With this part the user locks the height of a microscope's condenser, by fingers and without tools. It works in an M4 thread that starts at the side of the aluminium slide that carries the condenser and runs 19.5 mm through it; 20 mm from that side lies the flat flank of a fixed brass rack, where the part must press, behind the teeth. It should hold the condenser's weight of about 10 N by itself and let go within half a turn, it meets spilt medium and 70% ethanol, and 2,000 are needed a year.

The screw has to clamp with its tip, never with its head. The rack lies 20 mm deep and the screw is 22 mm long under its head, which leaves 2 mm free under the head. The relief behind the thread, 3 mm across, runs on up to the head. With a relief of only two pitches, a plain 4 mm shank would begin 19.4 mm from the tip; it cannot enter the M4 thread, so the screw would jam 0.6 mm short and clamp nothing.

The head is 13 mm across and 7 mm high. Fingers can put about 200 N mm on it, which gives 200 / (0.2 x 4) = 250 N at the tip. With a friction of 0.15, the rack's flank alone then holds 37 N, well over the 10 N asked. Half a turn backs the tip off by 0.35 mm.

The flat tip is 3 mm across. It presses with 250 / 7.1 = 35 MPa, too little to dent a brass rack.

Such loads do not need steel. Brass turns quickly from bar, and does not rust if medium gets through a scratch in the chrome. Eighteen millimetres of thread keep the screw well engaged when it is loosened.

CAD program (OpenSCAD, mm):

```openscad
/* Lock screw, tip down. z = 0 is the underside of the head, not the side of the slide. */

$fn = 96;

m = 4;
pitch = 0.7;
length = 22;
thread = 18;
head_d = 13;
head_h = 7;

root = m / 2 - 0.7 * pitch;
relief = thread - length;
shoulder = 0;  // at the head, as a plain 4 mm shank would jam in the slide's thread

// Profile of an outside thread, from its chamfered tip to the relief at its shoulder.
stud = [
    [root, -length],
    [m / 2, -length + 0.7 * pitch],
    [m / 2, relief],
    [root, relief],
    [root, shoulder]
];

head = [
    [head_d / 2 - 0.4, 0],
    [head_d / 2, 0.4],
    [head_d / 2, head_h - 0.6],
    [head_d / 2 - 0.6, head_h]
];

rotate_extrude()
    polygon(concat(
        [[0, -length]],
        stud,
        head,
        [[0, head_h]]
    ));
```
